We need the left thigh of a walking robot, two a year, light and stiff. Datum is the hip pitch axis in the leg's middle plane, x outboard, y to the rear; the knee axis is parallel, 310 mm below. At x = -26 the thigh is driven by a 60 mm disc with a 26 mm pilot bore, three 8 mm pins (one straight up) and six M5 threads (at 35°, 90° and 145° from it, and opposite), all on R21. Round the disc the inner ring of its bearing, 67.5 mm outside, stands 0.05 mm proud, and the thigh must clamp it; from R35.5 to R53.5, fixed parts of the hip reach to x = -20. At x = 26 it carries the knee's actuator: a 95 mm core that enters by 6.5 mm, or 9.5 mm with its screw heads, and six M3 screws on R56, the first 15° up from the y axis. That actuator's crank sweeps R36 as far in as x = -10 and moves two 10 mm rods, up to 26 mm either side of the middle, down to the knee. There a 22 mm wide shin head swings from -3° to 125.7° between two bearings, 28 mm outside, which lie from x = ±12.5 to ±19.5. The thigh is its metal stop at both ends: 17 mm below the knee axis when straight, 22 mm behind it when folded. A landing bends the thigh with 62.5 N m at the hip, and a fixed heel meets its rear face, 39 mm behind the hip axis and 67 mm below it, with 0.93 kN.

The rods need a clear way down the middle, so the thigh is a hollow truss, 30 x 78 mm outside and 20 x 64 mm inside. Front and rear rails take the bending: 62.5 / 0.071 = 0.88 kN each. At a rail window about 42 mm² is left, so the stress is near 21 MPa. The rear rail stays solid where the heel meets it.

It is milled from one 7075 block on five sides, since at this volume a joint between head, truss and fork would only add fitting. Both side walls are lattices of 5 mm bars, set half a bay apart, so that a cutter reaches through one to the back of the other.

The head is a fluted bowl with a 74 mm room for the crank. Its floor, 8 mm thick under the screw heads, bolts to the driving disc, its 65 mm face clamps the bearing's ring, and a lugged flange takes the actuator. The knee fork is 44 mm wide, with a 23 mm slot and a bearing seat in each cheek. Shallow pockets in its back hold rubber for the folding shin.

The model, in FreeCAD:

```python
"""Left thigh."""

import math
import FreeCAD as App
import Part
from FreeCAD import Vector

LEG_X = 126  # leg planes from the robot's middle
THIGH = 310  # hip to knee
PLAY = 0.04  # off the shaft in a small pilot
SEAT = 0.02  # tight or loose, between a ball bearing and aluminium, and round a ground pin
LEAD = 0.4  # lead-in chamfer
CLEAR = {2: 2.4, 2.5: 2.9, 3: 3.4, 4: 4.5, 5: 5.5}  # ISO 273 medium
B6902 = (15, 28, 7)
CORE_D = 95
MODULE = 0.7
SUN_TEETH = 12
PLANET_TEETH = 48
ORBIT = MODULE * (SUN_TEETH + PLANET_TEETH) / 2
PLANET_PIN_SLIP = 8.1
ROLLER_BEARING = (60, 76, 8)
ROLLER_Z = 56
OUTPUT_Z = ROLLER_Z + ROLLER_BEARING[2]
OUTPUT_D, OUTPUT_PILOT_D, OUTPUT_GRIP = 65, 26, 8
OUTPUT_SCREW_ANGLES = (35, 90, 145)  # and opposite; the knee's crank is bolted on by the same pattern, whose heads pass its rod ends
CAGE_D = 105
LUG_R = 56
LUG_D = 8
LUG_BLEND = 4.5
PITCH_X = 36  # rear of the hip's pitch actuator from the robot's middle
TRUSS_X, TRUSS_Y, ROOM_X, ROOM_Y, BAR = 15, 39, 10, 32, 5
TRUSS_NODES = (-50, -97, -144, -191, -238)
TRUSS_END, TRUSS_CORNER = -246, 3.2
PANELS = ((-27, -58), (-78, -157), (-176, -241))  # X-ribbed pockets in the front and rear rails
RAIL_WINDOWS = ((-61, -75), (-160, -173))
RAIL_WINDOW_Y = ROOM_Y - 1  # the windows run on into the corners of the lattices, so that these keep no feather edge
LAND_Z = -45  # from here to its second pocket the rear rail is solid, and meets the pitch stop
RAIL_EDGE_Z, SHOULDER_BLEND = (-50, -241), 4
PANEL_X, PANEL_DEEP, RIB = 12, 5, 2.5
RAIL_HOLES = (-38, -117, -207)
HEAD_FACE = PITCH_X + OUTPUT_Z - LEG_X  # lies on the pitch carrier
HEAD_FLOOR, HEAD_ROOM_R, FLANGE_X, FLANGE_FLOOR, FLANGE_END = -13, 37, 14, 16, 26
HEAD_BOWL = ((41, -15), (47, -3), (49, 9))  # radius and x along the edges of the ribs
HEAD_FLUTE_STEP, HEAD_BORE, HEAD_RECESS_D = 15, 18, 54
BAND_X, BAND_DEEP, BAND_END_D, BAND_SPAN = (16, 24), 1, 20, 33  # sunk bands between the lugs of the flange
LUG_ANGLE = 15
FORK_X, FORK_SLOT_X, FORK_SLOT_Z, FORK_POCKET = 22, 11.5, -255, 8
FORK_FRONT, FORK_REAR, FORK_BACK, FORK_TIP, FORK_EDGE = -45, 47, 22, -327, 0.8
BUFFER, BUFFER_Z, BUFFER_SUNK = (6, 20, 5), -280, 2.5  # rubber in the back of each cheek meets the folding shin before the metal does
PASSAGE_Z = -228  # the rods' way into the fork
KNEE_BEARING_X = 12.5


def polar(r, angle):
    return Vector(r * math.cos(math.radians(angle)), r * math.sin(math.radians(angle)), 0)


def circle_of(r, count, first=0):
    return [polar(r, first + 360 / count * k) for k in range(count)]


def top(z):
    return App.Placement(Vector(0, 0, z), App.Rotation())


def side(x):
    """Looks along +x; its coordinates are y and z."""
    return App.Placement(Vector(x, 0, 0), App.Rotation(Vector(1, 1, 1), 120))


def front(y):
    """Looks along -y; its coordinates are x and z."""
    return App.Placement(Vector(0, y, 0), App.Rotation(Vector(1, 0, 0), 90))


def radial(angle, r):
    """Looks outward from the z axis; its coordinates are across and z."""
    return App.Placement(Vector(0, 0, 0), App.Rotation(Vector(0, 0, 1), angle)) * side(r)


def both_ways(cells):
    """The cells with their mirror images."""
    found = {}
    for cell in cells:
        for a in (1, -1):
            image = [(a * u, v) for u, v in cell]
            found[frozenset(image)] = image
    return list(found.values())


def arc_about(centre, start, end):
    """Start, middle and end of the shorter arc about a centre."""
    outward = (start - centre) + (end - centre)
    return start, centre + outward.normalize() * start.distanceToPoint(centre), end


def rounded(before, corner, after, radius):
    """The arc that rounds a corner between two straight sides."""
    a, b = (before - corner).normalize(), (after - corner).normalize()
    half = a.getAngle(b) / 2
    centre = corner + (a + b).normalize() * (radius / math.sin(half))
    reach = radius / math.tan(half)
    return arc_about(centre, corner + a * reach, corner + b * reach)


def profile(pieces):
    """A face within corners (one point) and arcs (three points), joined by straight lines."""
    edges = []
    for piece, following in zip(pieces, pieces[1:] + pieces[:1]):
        if len(piece) == 3:
            edges.append(Part.Arc(*piece).toShape())
        if piece[-1].distanceToPoint(following[0]) > 1e-6:
            edges.append(Part.LineSegment(piece[-1], following[0]).toShape())
    return Part.Face(Part.Wire(edges))


def outline(corners):
    """A polygon; a third number rounds that corner."""
    points = [Vector(corner[0], corner[1], 0) for corner in corners]
    pieces = []
    for before, point, after, corner in zip(points[-1:] + points, points, points[1:] + points[:1], corners):
        pieces.append(rounded(before, point, after, corner[2]) if len(corner) == 3 else (point,))
    return profile(pieces)


def inset(cell, by):
    """A convex cell with each side moved inward."""
    turn = math.copysign(1, sum(a[0] * b[1] - a[1] * b[0] for a, b in zip(cell, cell[1:] + cell[:1])))
    normals = [(turn * (a[1] - b[1]) / math.dist(a, b), turn * (b[0] - a[0]) / math.dist(a, b)) for a, b in zip(cell, cell[1:] + cell[:1])]
    return [tuple(p[i] + by * (m[i] + n[i]) / (1 + m[0] * n[0] + m[1] * n[1]) for i in (0, 1)) for p, m, n in zip(cell, normals[-1:] + normals, normals)]


def lattice(cells, bar, radius):
    """The windows between bars that run along the sides of the cells."""
    return [outline([(*corner, radius) for corner in inset(cell, bar / 2)]) for cell in cells]


def box_cell(u0, u1, v0, v1):
    return [(u0, v0), (u1, v0), (u1, v1), (u0, v1)]


def cross_cells(u0, u1, v0, v1):
    """The four triangles that an X leaves of a rectangle."""
    corners = box_cell(u0, u1, v0, v1)
    return [[corners[k - 1], corners[k], ((u0 + u1) / 2, (v0 + v1) / 2)] for k in range(4)]


def prism(face, plane, height):
    """A face put on a plane and extruded the way that the plane looks."""
    return face.extrude(Vector(0, 0, height)).transformed(plane.toMatrix())


def sunk(faces, plane, depth):
    """Faces put on a plane and extruded against the way that it looks."""
    return [prism(face, plane, -depth) for face in faces]


def holes(plane, points, d, depth, lead=0):
    tools = []
    for point in points:
        u, v = point[0], point[1]
        tools.append(Part.makeCylinder(d / 2, depth - lead, Vector(u, v, -depth)))
        if lead:
            tools.append(Part.makeCone(d / 2, d / 2 + lead, lead, Vector(u, v, -lead)))
    return [tool.transformed(plane.toMatrix()) for tool in tools]


def arc_slots(r, width, span, angles):
    """Curved slots that lighten a rim between its screws."""
    slots = []
    for angle in angles:
        a, b = angle - span / 2, angle + span / 2
        outside, inside = r + width / 2, r - width / 2
        slots.append(profile([
            (polar(outside, a), polar(outside, angle), polar(outside, b)),
            (polar(outside, b), polar(r, b) + polar(width / 2, b + 90), polar(inside, b)),
            (polar(inside, b), polar(inside, angle), polar(inside, a)),
            (polar(inside, a), polar(r, a) + polar(width / 2, a - 90), polar(outside, a)),
        ]))
    return slots


def lugged(d, first):
    """A round flange with six screw lugs."""
    blend_r, reach = d / 2 + LUG_BLEND, LUG_D / 2 + LUG_BLEND
    turn = math.degrees(math.acos((LUG_R ** 2 + blend_r ** 2 - reach ** 2) / (2 * LUG_R * blend_r)))
    pieces = []
    for angle in range(first, first + 360, 60):
        lug = polar(LUG_R, angle)
        roots = []
        for way in (-1, 1):
            centre = polar(blend_r, angle + way * turn)
            roots.append(arc_about(centre, polar(d / 2, angle + way * turn), lug + (centre - lug) * (LUG_D / 2 / reach)))
        before, after = roots
        pieces += [
            before,
            (before[2], polar(LUG_R + LUG_D / 2, angle), after[2]),
            after[::-1],
            (after[0], polar(d / 2, angle + 30), polar(d / 2, angle + 60 - turn)),
        ]
    return profile(pieces)


CORE_R = CORE_D / 2
PINS = circle_of(ORBIT, 3)
OUTPUT_SCREWS = [screw for angle in OUTPUT_SCREW_ANGLES for screw in circle_of(ORBIT, 2, angle)]
SPIGOT_R = (OUTPUT_PILOT_D - PLAY) / 2


def truss_cells():
    """The windows of the inner and the outer side. The two lattices are half a bay apart, so that each opens the back of the other to the cutter."""
    y, (a, b, c, d, e) = ROOM_Y + BAR / 2, TRUSS_NODES
    inner = [[(0, a), (y, b), (0, c), (-y, b)], [(0, c), (y, d), (0, e), (-y, d)], [(y, b), (0, a), (6, -42), (y, -26)], [(y, b), (y, d), (0, c)], [(y, d), (y, e + 1), (1, e + 1)]]
    outer = [[(0, b), (y, c), (0, d), (-y, c)], [(0, b), (y - 5, a - 7), (5 - y, a - 7)], [(0, d), (y - 1, e + 1), (1 - y, e + 1)], [(y, a), (y, c), (0, b)], [(y, c), (y, e), (0, d)]]
    return both_ways(inner), both_ways(outer)


def flute(angle):
    """The distance of a flute's centre from the hip axis, and its radius; under the axis its floor is the rail."""
    half, lean = math.sin(math.radians(HEAD_FLUTE_STEP / 2)), abs(math.cos(math.radians(angle))) if angle % 360 > 180 else 1
    centre = (TRUSS_Y - RIB / 2) / (lean - half)
    return centre, centre * half - RIB / 2


HEAD_RIB_END = polar(flute(-2 * HEAD_FLUTE_STEP)[0], -2 * HEAD_FLUTE_STEP).y


def head_flutes():
    """The head seen along its axis: flutes with round floors between thin ribs."""
    flutes = []
    for angle in range(-2 * HEAD_FLUTE_STEP, 180 + 3 * HEAD_FLUTE_STEP, HEAD_FLUTE_STEP):
        centre, radius = flute(angle)
        lips = [polar(centre, angle) + polar(radius, angle + way * (90 + HEAD_FLUTE_STEP / 2)) for way in (1, -1)]
        flutes.append(profile([
            (lips[0], polar(centre - radius, angle), lips[1]),
            (lips[1] + polar(10, angle - HEAD_FLUTE_STEP / 2),),
            (lips[0] + polar(10, angle + HEAD_FLUTE_STEP / 2),),
        ]))
    return flutes


def head_bowl():
    edge = tuple(Vector(x, r, 0) for r, x in HEAD_BOWL)
    section = profile([edge, (Vector(FLANGE_X, HEAD_BOWL[2][0], 0),), (Vector(FLANGE_X, 0, 0),), (Vector(-TRUSS_X, 0, 0),)])
    bowl = section.revolve(Vector(0, 0, 0), Vector(1, 0, 0), 360)
    bowl = bowl.common(Part.makeBox(FLANGE_X + TRUSS_X, CAGE_D, CAGE_D, Vector(-TRUSS_X, -CAGE_D / 2, HEAD_RIB_END)))
    return bowl.cut(sunk(head_flutes(), side(FLANGE_X), FLANGE_X + TRUSS_X))


FORK_POCKETS = ([(-41, -251), (-12, -251), (-12, -276), (17.5, -264), (17.5, -297), (8, -293), (-8, -293), (-17, -302), (-17, -323), (-27, -323), (-37, -290)], [(-8, -251), (38, -251), (-8, -270)])
FORK_HEEL = ((FORK_BACK, -262), (FORK_REAR, -250.5))
BUFFER_X, BAND_R = (FORK_SLOT_X + FORK_X) / 2, (CAGE_D + BAND_END_D) / 2 - BAND_DEEP


def fork_block():
    corners = [Vector(y, z, 0) for y, z in ((FORK_FRONT + 16, FORK_TIP), (FORK_BACK, FORK_TIP), *FORK_HEEL, (FORK_REAR, TRUSS_END), (FORK_FRONT, TRUSS_END))]
    middle = Vector(FORK_FRONT + 4, -288, 0)
    brow = Part.Circle(corners[-1], middle, corners[0])
    axis, brow_r = brow.Center, brow.Radius
    blends = []
    for z, way, radius in ((TRUSS_END, -1, 1), (FORK_TIP, 1, 4)):
        level = z + way * radius
        centre = Vector(axis.x - math.sqrt((brow_r - radius) ** 2 - (level - axis.y) ** 2), level, 0)
        blends.append(arc_about(centre, Vector(centre.x, z, 0), axis + (centre - axis) * (brow_r / (brow_r - radius))))
    upper, lower = blends
    back = [rounded(*corner) for corner in zip(corners, corners[1:], corners[2:], (19, 5.5, 2, 2))]
    fork = profile([upper, (upper[2], middle, lower[2]), lower[::-1], *back])
    block = prism(fork, side(-FORK_X), 2 * FORK_X)
    sides = [e for e in block.Edges if abs(abs(e.CenterOfMass.x) - FORK_X) < 0.01]
    return block.makeChamfer(FORK_EDGE, sides)


lugs = circle_of(LUG_R, 6, LUG_ANGLE)
truss_top = -TRUSS_Y * math.tan(math.radians(HEAD_FLUTE_STEP / 2))  # within a rib of the head
half_truss = [(TRUSS_Y, truss_top), (TRUSS_Y, TRUSS_END, 4.2), (TRUSS_Y + 4.5, TRUSS_END), (TRUSS_Y + 4.5, TRUSS_END - 2)]
truss = outline(half_truss + [(-y, *rest) for y, *rest in reversed(half_truss)])
part = prism(truss, side(-TRUSS_X - SHOULDER_BLEND), 2 * (TRUSS_X + SHOULDER_BLEND))
flanks = both_ways([box_cell(TRUSS_X, 2 * FORK_X, TRUSS_END, CAGE_D)])  # the sides blend into the shoulders of the fork
part = part.cut(sunk(lattice(flanks, 0, SHOULDER_BLEND), front(-FORK_REAR), 2 * FORK_REAR))
flange = prism(lugged(CAGE_D, LUG_ANGLE), side(FLANGE_X), FLANGE_END - FLANGE_X)
bands = arc_slots(BAND_R, BAND_END_D, BAND_SPAN, [LUG_ANGLE + 30 + 60 * k for k in range(6)])
flange = flange.cut(sunk(bands, side(BAND_X[1]), BAND_X[1] - BAND_X[0]))
output = Part.makeCylinder(OUTPUT_D / 2, -TRUSS_X - HEAD_FACE, Vector(HEAD_FACE, 0, 0), Vector(1, 0, 0))
spigot = Part.makeCylinder(SPIGOT_R, 2, Vector(HEAD_FACE - 2, 0, 0), Vector(1, 0, 0))
for piece in (head_bowl(), flange, output, spigot, fork_block()):
    part = part.fuse(piece).removeSplitter()

# The room for crank and rods
part = part.cut(holes(side(FLANGE_END), [(0, 0)], CORE_D, FLANGE_END - FLANGE_FLOOR, LEAD))
part = part.cut(holes(side(FLANGE_END), [(0, 0)], 2 * HEAD_ROOM_R, FLANGE_END - HEAD_FLOOR))
throat_r, throat_blend = CORE_R - 1, 6.5
centre = Vector(ROOM_Y - throat_blend, -math.sqrt((throat_r - throat_blend) ** 2 - (ROOM_Y - throat_blend) ** 2), 0)
right = arc_about(centre, Vector(ROOM_Y, centre.y, 0), centre * (throat_r / (throat_r - throat_blend)))
left = tuple(Vector(-p.x, p.y, 0) for p in reversed(right))
throat = profile([(Vector(ROOM_Y, 0, 0),), right, (right[2], Vector(0, -throat_r, 0), left[0]), left, (Vector(-ROOM_Y, 0, 0),)])
part = part.cut(sunk([throat], side(FLANGE_FLOOR), FLANGE_FLOOR + ROOM_X))
part = part.cut(Part.makeBox(2 * ROOM_X, 2 * ROOM_Y, -PASSAGE_Z, Vector(-ROOM_X, -ROOM_Y, PASSAGE_Z)))
slot_y = ROOM_Y - ROOM_X
passage = profile([
    (Vector(ROOM_X, slot_y, 0), Vector(0, ROOM_Y, 0), Vector(-ROOM_X, slot_y, 0)),
    (Vector(-ROOM_X, -slot_y, 0), Vector(0, -ROOM_Y, 0), Vector(ROOM_X, -slot_y, 0)),
])
part = part.cut(sunk([passage], top(PASSAGE_Z), PASSAGE_Z - FORK_SLOT_Z + 2))
inner, outer = truss_cells()
part = part.cut(sunk(lattice(inner, BAR, TRUSS_CORNER), side(ROOM_X), TRUSS_X + ROOM_X))
part = part.cut(sunk(lattice(outer, BAR, TRUSS_CORNER), side(TRUSS_X), TRUSS_X + ROOM_X))

# Front and rear rails
edge = PANEL_X + RIB / 2
for y, panels in ((-TRUSS_Y, PANELS), (TRUSS_Y - PANEL_DEEP, [(PANELS[0][0], LAND_Z), *PANELS[1:]])):
    cells = [cell for z0, z1 in panels for cell in cross_cells(-edge, edge, z1 - RIB / 2, z0 + RIB / 2)]
    part = part.cut(sunk(lattice(cells, RIB, 1.6), front(y), PANEL_DEEP))
for y, windows in ((-TRUSS_Y, RAIL_WINDOWS), (RAIL_WINDOW_Y, RAIL_WINDOWS[1:])):
    cells = [box_cell(-PANEL_X, PANEL_X, z1, z0) for z0, z1 in windows]
    part = part.cut(sunk(lattice(cells, 0, 3.2), front(y), TRUSS_Y - RAIL_WINDOW_Y))
# the four long edges are chamfered like the fork's
edges = [outline([(x + FORK_EDGE, y), (x, y + FORK_EDGE), (x - FORK_EDGE, y), (x, y - FORK_EDGE)]) for x in (-TRUSS_X, TRUSS_X) for y in (-TRUSS_Y, TRUSS_Y)]
part = part.cut(sunk(edges, top(RAIL_EDGE_Z[0]), RAIL_EDGE_Z[0] - RAIL_EDGE_Z[1]))
part = part.cut(holes(side(TRUSS_X), [(way * (ROOM_Y + TRUSS_Y) / 2, z) for way in (-1, 1) for z in RAIL_HOLES[1:]], 3, 1.5))

# Knee fork
slot = outline([(-FORK_SLOT_X, FORK_TIP - 1), (FORK_SLOT_X, FORK_TIP - 1), (FORK_SLOT_X, FORK_SLOT_Z, 5.2), (-FORK_SLOT_X, FORK_SLOT_Z, 5.2)])
part = part.cut(sunk([slot], front(FORK_FRONT - 1), 2 * FORK_REAR + 1))
for x in (FORK_X, FORK_POCKET - FORK_X):
    part = part.cut(sunk(lattice(FORK_POCKETS, 0, 2.2), side(x), FORK_POCKET))
buffers = [box_cell(x - BUFFER[0] / 2, x + BUFFER[0] / 2, BUFFER_Z - BUFFER[1] / 2 - 3, BUFFER_Z + BUFFER[1] / 2 + 3) for x in (-BUFFER_X, BUFFER_X)]
part = part.cut(sunk(lattice(buffers, 0, 2.2), front(FORK_BACK - BUFFER_SUNK), BUFFER_SUNK))
part = part.cut(holes(side(FORK_X), [(0, -THIGH)], B6902[1] - 3, 2 * FORK_X))
for angle in (0, 180):
    part = part.cut(holes(radial(angle, FORK_X), [(0, -THIGH)], B6902[1] - SEAT, FORK_X - KNEE_BEARING_X, LEAD))

# Holes of the head
part = part.cut(holes(side(FLANGE_END), lugs, 3, FLANGE_END - FLANGE_X))
floor = side(HEAD_FLOOR) * App.Placement(Vector(0, 0, 0), App.Rotation(Vector(0, 0, 1), 90))
part = part.cut(holes(floor, [(0, 0)], HEAD_RECESS_D, HEAD_FLOOR - HEAD_FACE - OUTPUT_GRIP))
part = part.cut(holes(floor, PINS, PLANET_PIN_SLIP, HEAD_FLOOR - HEAD_FACE))
part = part.cut(holes(floor, OUTPUT_SCREWS, CLEAR[5], HEAD_FLOOR - HEAD_FACE))
part = part.cut(holes(side(HEAD_FLOOR), [(0, 0)], HEAD_BORE, FLANGE_END))

result = part.removeSplitter()
Part.show(result)
```
